In a robot joint, magnetic sensors sit behind an electric motor. This part keeps the motor's stray field from them.

- It lies on the motor side of a flat aluminium wall, inside a 56 mm housing bore; a round bearing boss of 30 mm stands up in the middle.
- Between wall and winding there is 1 mm.
- Three motor leads, 1.6 mm thick, pass through the wall at 20.9 mm radius, at 127°, 180° and 220°, counted anticlockwise as seen from the motor. They are already on the motor when the wall is pushed home.
- The wall also has an M3 hole at 18.5 mm radius, at 0°, which must stay open.
- The motor's field turns at up to 3,100 rpm. Its magnets pull on any steel here; the part carries no other load.
- 600 a year.

A stray field is best led aside by steel, and there is only 1 mm for it. I use 0.5 mm galvanised sheet, laser-cut, which leaves 0.5 mm to the winding. It needs no screws: it is a flat ring that can be bonded to the wall. The magnets pull it toward the winding, but even a field of 0.2 T would load the glue with only 0.016 N/mm² (B²/2μ₀).

It measures 55 mm outside and 31 mm inside, 0.5 mm clear of bore and boss. A closed ring in an alternating field would act as a shorted turn, so a 4 mm slit cuts it right through at 180°. The middle lead passes there.

The other two leads have slots of the same width, open to the rim. Each lead has 1.2 mm on either side, away from the cut edge. A 4 mm notch from the inner edge keeps the M3 hole open.

The part in CadQuery (millimetres):

```python
"""Large shield. z = 0 lies on the wall, and z points to the motor."""

import cadquery as cq

SHAFT = 20
BEARING_BOSS = 30
SHIELD = 0.5
LEAD_ANGLE, LEAD_HOLE = 180, 3
PHASES = {"U": 220, "V": 180, "W": 127}
DUCT_AT = 20.9
SOLENOID_AT = 18.5
STATOR = 56
LEADS = 20.3  # radius at which the motor leads pass the rear housing

shield = (
    cq.Workplane("XY")
    .circle(STATOR / 2 - 0.5)
    .circle(BEARING_BOSS / 2 + 0.5)
    .extrude(SHIELD)
    .polarArray(LEADS, LEAD_ANGLE, 360, 1)
    .rect(SHAFT, LEAD_HOLE + 1)  # the gap passes the middle lead and breaks eddy currents
    .cutBlind(SHIELD)
    .pushPoints([(SOLENOID_AT - 2, 0)])
    .rect(8, 4)  # keeps the wall's M3 hole open
    .cutBlind(SHIELD)
)
for phase in "UW":
    shield = (
        shield.polarArray(DUCT_AT + SHAFT / 2, PHASES[phase], 360, 1)
        .slot2D(SHAFT + LEAD_HOLE + 1, LEAD_HOLE + 1)
        .cutBlind(SHIELD)
    )

result = shield
```
